- Closes the cooling groove of a brass welding torch body, just above the nozzle.
- Datum: the body's lower end, positive up. The body is 24.9 mm across from 0 to 20.5 mm, where it steps out to 28 mm. The groove, 19 mm across at its floor, runs from 6 to 12 mm.
- Two brass water tubes, 7.94 mm outside, come in radially at 9 mm height, 25 degrees to each side of straight back. They must be joined to this part and sealed.
- A ceramic flange, 30 mm across, lies against the body's lower end.
- Outside limit: 36 mm across, so the torch gets near the joint.
- Water at 4 bar, tested at 6 bar. Arc heat and spatter from below.
- No seals that age.
- One per torch, 200 a year.

Arc heat and a ban on ageing seals point to a brazed joint. The jacket is brass like the body, so the two expand together, and it is turned from bar.

The ring is 31 mm outside, 25 mm inside and 20.5 mm long. On the 24.9 mm body that leaves 0.05 mm a side for silver solder. It covers 6 mm of land below the groove and 8.5 mm above, and its top meets the body's step, which sets its height.

Pressure hardly matters: 4 bar on a 25 mm bore stresses the 3 mm wall to 1.7 MPa. The wall is that thick to give the two tubes a brazed depth of 3 mm.

Their 8 mm holes lie 9 mm up, at the groove's middle, and 50 degrees apart. At the bore this leaves a web of nearly 3 mm between them, enough for solder to seal each tube by itself.

The model, in CadQuery:

```python
"""Water jacket."""

import cadquery as cq

EDGE = 0.3
JACKET_Z = 30
JACKET = (31, 20.5)
JACKET_BORE = 25
TUBE_SOCKET = 8
GAS_WAY = 90
WATER_Z = 39
WATER_WAYS = (GAS_WAY + 25, GAS_WAY - 25)

d, length = JACKET
part = (
    cq.Workplane("XY")
    .circle(d / 2)
    .extrude(length)
    .edges("%CIRCLE")
    .chamfer(EDGE)
    .faces(">Z")
    .workplane()
    .hole(JACKET_BORE)
)

socket = cq.Workplane("YZ", origin=(0, 0, WATER_Z - JACKET_Z)).circle(TUBE_SOCKET / 2).extrude(d)
for way in WATER_WAYS:
    part = part.cut(socket.rotate((0, 0, 0), (0, 0, 1), way))

result = part
```
